Job: pass the push of a ball screw to the flat crossmember of a moving gantry.

Datum is the screw's axis.
- The crossmember's underside is 23 above it. The crossmember is 100 mm deep along the screw, and can be drilled anywhere.
- The bought nut has a body of 24 x 30 and a flange of 40 x 30, 10 thick, with four M4 holes at 45 degrees on a 32 mm circle. Its flange faces forward, at the crossmember's front edge.
- Thrust is 565 N running and 1,190 N at a stall, both ways.
- The nut must sit parallel to the crossmember, or the screw binds.
- It works under the bed, with some fine dust.
- One per machine, 800 a year.

The thrust acts 23 mm below the joint, so it tries to tip the block: 1,190 x 23 = 27 N m. I make the block 40 mm long and put four M5 screws on 37 x 24. If the far pair takes it all, each screw sees 27,400 / (2 x 32) = 430 N, which is light for M5.

It is milled from 6061-T6. The 24 mm H7 bore and the face under the nut's flange are cut in one set-up, so they are square to each other, and four M4 threads 12 deep hold the flange. The top face sets the nut parallel to the crossmember, so it is milled parallel to the bore within 0.02 over its 40 mm.

The block is 50 wide. With the top screws 37 apart, their threads stay 4 mm outside the bore. Below the bore 8 mm of metal remains. It is anodised with the seats masked.

The part in build123d (millimetres):

```python
"""Nut block."""

import math
from collections import namedtuple
from build123d import *

LEAD_IN = 0.5  # chamfer at the mouth of every seat
PITCH = {3: 0.5, 4: 0.7, 5: 0.8, 6: 1.0, 8: 1.25, 30: 1.0}  # M30 is a fine thread
DOWEL_FLOAT = 1  # each way, in a slot for a dowel; this block has none
NUT_D = 24
NUT_PCD = 32
Y_Z = 46
CROSS_Z = 69
BLOCK_TOP = CROSS_Z - Y_Z
NUT_BLOCK_W, NUT_BLOCK_L, NUT_BLOCK_BELOW, NUT_BLOCK_SCREWS = 50, 40, 20, (37, 24)
WAY = {"+X": (1, 0, 0), "-X": (-1, 0, 0), "+Y": (0, 1, 0), "-Y": (0, -1, 0), "+Z": (0, 0, 1), "-Z": (0, 0, -1)}
Holes = namedtuple("Holes", "kind d side places depth through sink_d sink angle", defaults=(False, 0, 0, 0))
BOTH = (-1, 1)


def tapped(m, side, places, depth, through=False):
    return Holes("tap", m, side, places, depth, through)


def seat(d, side, places, depth, through=False):
    """An H7 bore with a lead-in, flat-bottomed unless it goes through."""
    return Holes("seat", d, side, places, depth, through)


def corners(across, along):
    return [(u * across / 2, v * along / 2) for u in BOTH for v in BOTH]


NUT_HOLES = corners(NUT_PCD / math.sqrt(2), NUT_PCD / math.sqrt(2))
NUT_BLOCK_HOLES = [
    seat(NUT_D, "-Y", [(0, -NUT_BLOCK_L / 2, 0)], NUT_BLOCK_L, True),
    tapped(4, "-Y", [(x, -NUT_BLOCK_L / 2, z) for x, z in NUT_HOLES], 12),
    tapped(5, "+Z", [(x, y, BLOCK_TOP) for x, y in corners(*NUT_BLOCK_SCREWS)], 12),
]
LOW = (Align.CENTER, Align.CENTER, Align.MIN)
HIGH = (Align.CENTER, Align.CENTER, Align.MAX)


def facing(side, places):
    """A location at each place, with its z toward that side."""
    return [Location(Plane(place, z_dir=WAY[side])) for place in places]


def drill(*patterns):
    """Cuts hole patterns into the part that is being built."""
    for h in patterns:
        with Locations(*facing(h.side, h.places)):
            if h.kind == "seat" or h.sink:
                r = (h.sink_d or h.d) / 2
                Cone(r, r + LEAD_IN, LEAD_IN, align=HIGH, mode=Mode.SUBTRACT)
            if h.kind == "groove":
                with Locations((0, 0, -h.depth)):
                    Cylinder(h.d / 2, h.sink, align=LOW, mode=Mode.SUBTRACT)
            elif h.kind == "slot":
                with Locations(Rot(0, 0, h.angle)):
                    Box(2 * DOWEL_FLOAT, h.d, h.depth, align=HIGH, mode=Mode.SUBTRACT)
                    with GridLocations(2 * DOWEL_FLOAT, 0, 2, 1):
                        Hole(h.d / 2, h.depth)
            elif h.sink:
                CounterBoreHole(h.d / 2, h.sink_d / 2, h.sink, h.depth)
            else:
                Hole(h.d / 2, h.depth)
            if h.kind == "tap" and not h.through:
                Hole((h.d - PITCH[h.d]) / 2, h.depth + 3 * PITCH[h.d])
            if h.kind == "ream" and not h.through:
                Hole(h.d / 2 - 0.1, h.depth + 0.55)


with BuildPart() as block:
    with Locations((0, 0, BLOCK_TOP)):
        Box(NUT_BLOCK_W, NUT_BLOCK_L, BLOCK_TOP + NUT_BLOCK_BELOW, align=HIGH)
    drill(*NUT_BLOCK_HOLES)

result = block.part
```
